On a sampler's sprung rod sit two plastic guides for a thin needle, one above the other. Near the needle they touch, but at the rod a gap remains between them, and this part fills it.

Take the upper guide's lower face at the rod as datum. The lower guide's upper face is 7 mm below it. The rod is 4 mm thick there, and both guides are 10 mm wide around it. The needle's axis is 19.1 mm from the rod's, and the upper guide's body round the needle has a radius of up to 6 mm. An M4 nut under the lower guide clamps the stack with about 300 N and is secured with thread locker. The guides must not tilt when it is tightened.

The assembly moves up and down with every injection, so keep it light. It works in a clean room-temperature laboratory. One per instrument, 150 a year.

Without this sleeve the nut would pull the lower guide up at the rod and tilt it about the place where the guides touch. The length is therefore the full gap, 7 mm, with both faces square to the bore.

The bore is 4.1 mm, which slides over the 4 mm rod and stays centred. The outside is 7.5 mm, inside the 10 mm width of the guides and far from the needle. Edges are broken by 0.2 mm. That leaves about 24 mm² of contact: 300 N / 24 mm² = 13 MPa, which acetal carries. It will settle slightly under lasting load, and the thread locker keeps the nut in place when it does. Acetal is also light. The part is turned from rod and parted off, and either end can go up.

CAD program (OpenSCAD, mm):

```openscad
// Guide spacer. It stands on the lower guide at z = 0; the brief's datum is its upper end, at z = 7.
// GUIDE_UPPER and GUIDE_LOWER are heights from a point 10 mm above the rod's top end; only the gap between them counts here.

$fn = 96;

GUIDE_UPPER = -97;
GUIDE_LOWER = [-108, -104];

module ring(d, hole, height, edge = 0.3) {
    inner = hole / 2;
    outer = d / 2;
    rotate_extrude()
        polygon([
            [inner + edge, 0],
            [outer - edge, 0],
            [outer, edge],
            [outer, height - edge],
            [outer - edge, height],
            [inner + edge, height],
            [inner, height - edge],
            [inner, edge]
        ]);
}

ring(7.5, 4.1, GUIDE_UPPER - GUIDE_LOWER[1], 0.2);
```
